Job: by hand alone, jam a sliding lever rod in the hub of a press, and release it again several times a day.

- The hub's end is a 48 mm face with an M10 thread on its axis, open to the rod's cross hole.
- The rod, 20.64 mm in diameter, crosses 21 mm behind that face.
- When tight, the part must still stand a few millimetres clear of the face.
- Fingers must get round the grip without touching the hub.
- The grip turns with the hub, so it should have no arms that catch a sleeve.
- Hands are oily, and the shop is dusty.
- 3,000 a year.

Oily fingers need something to turn against, so the grip has six shallow lobes, about 55 mm across, instead of a plain round or arms. A round neck, 17 mm long and 32 to 34 mm thick, holds the grip away from the hub for the fingers.

The knob is phenolic, compression-moulded over a standard M10 x 35 hexagon bolt, whose head keys it against turning. The bolt stands out 16.7 mm. The rod's surface is 10.7 mm behind the hub's face, so the knob stops 6 mm clear when it jams the rod. About 9 mm of phenolic covers the bolt's head.

Neck and lobes both widen towards the top edge of the grip, where the mould parts, so the piece draws without slides. A 1.5 mm crown closes the top.

The model, in FreeCAD:

```python
"""Knob. z = 0 is the free end of the neck, KNOB_GAP clear of the hub's face when tight; z points away from the hub."""

from math import acos, atan2, cos, degrees, hypot, pi, radians, sin, tan
import FreeCAD as App
import Part
from FreeCAD import Vector

INCH = 25.4
HUB_Y = -169
LEVER_Y = -148
LEVER_AT = LEVER_Y - HUB_Y
LEVER_D = 13 / 16 * INCH
KNOB_L = 32
KNOB_EDGE = 2
CROWN_D = 42
CROWN_H = 1.5
KNOB_GAP = 6
KNOB_NECK_D, KNOB_NECK_L = (32, 34), 17
KNOB_HEAD = [(KNOB_NECK_L, 54, 44), (KNOB_L, 55, 48)]
LOBES, LOBE_R, FLUTE_R = 6, 5, 17
STUD_D, STUD_L = 10, 35
STUD_SUNK = STUD_L - KNOB_GAP - LEVER_AT + LEVER_D / 2
HEXAGON = {8: 13, 10: 16}
BOLT_HEAD = {10: 6.4}


def make_bolt(d, length):
    corner_r = HEXAGON[d] / 2 / cos(radians(30))
    corners = [Vector(*polar(corner_r, i * pi / 3), 0) for i in range(6)]
    hexagon = Part.Face(Part.makePolygon(corners + corners[:1]))
    head = hexagon.extrude(Vector(0, 0, BOLT_HEAD[d]))
    top_r = HEXAGON[d] / 2 - 0.5
    cone = Part.makeCone(top_r + BOLT_HEAD[d] / tan(radians(30)), top_r, BOLT_HEAD[d])
    shank = Part.makeCylinder(d / 2, length, Vector(0, 0, 0), Vector(0, 0, -1))
    return head.common(cone).fuse(shank)


def polar(r, angle):
    return (r * cos(angle), r * sin(angle))


def make_star(z, d, waist):
    """Outline of the head: lobes rounded into the flutes between them."""
    half = pi / LOBES
    flute_at = waist / 2 + FLUTE_R
    round_at = d / 2 - LOBE_R
    reach = FLUTE_R + LOBE_R

    # where the rounding meets the lobe's tip (a) and the flute (r, b)
    a = half - acos((round_at**2 + flute_at**2 - reach**2) / (2 * round_at * flute_at))
    cx, cy = polar(round_at, a)
    fx, fy = polar(flute_at, half)
    x = cx + (fx - cx) * LOBE_R / reach
    y = cy + (fy - cy) * LOBE_R / reach
    r, b = hypot(x, y), atan2(y, x)

    # middle of the rounding (m, c)
    dx, dy = polar(LOBE_R, (a + atan2(fy - cy, fx - cx)) / 2)
    m, c = hypot(cx + dx, cy + dy), atan2(cy + dy, cx + dx)

    points = []
    for i in range(LOBES):
        t = 2 * half * i
        points += [
            polar(d / 2, t - a),
            polar(d / 2, t),
            polar(d / 2, t + a),
            polar(m, t + c),
            polar(r, t + b),
            polar(waist / 2, t + half),
            polar(r, t + 2 * half - b),
            polar(m, t + 2 * half - c),
        ]
    points = [Vector(px, py, z) for px, py in points + points[:1]]
    arcs = [Part.Arc(*points[i:i + 3]).toShape() for i in range(0, len(points) - 1, 2)]
    return Part.Wire(arcs)


head = Part.makeLoft([make_star(z, d, waist) for z, d, waist in KNOB_HEAD], True)
neck = Part.makeCone(KNOB_NECK_D[0] / 2, KNOB_NECK_D[1] / 2, KNOB_NECK_L)
knob = head.fuse(neck)
top = max(knob.Faces, key=lambda face: face.CenterOfMass.z)
knob = knob.makeFillet(KNOB_EDGE, top.Edges)

crown_r = ((CROWN_D / 2) ** 2 + CROWN_H**2) / (2 * CROWN_H)
crown = Part.makeSphere(
    crown_r,
    Vector(0, 0, KNOB_L + CROWN_H - crown_r),
    Vector(0, 0, 1),
    degrees(acos(CROWN_D / 2 / crown_r)),
    90,
    360,
)

bolt = make_bolt(STUD_D, STUD_L).translated(Vector(0, 0, STUD_SUNK))
knob = knob.fuse(crown).cut(bolt)

result = knob
Part.show(result)
```
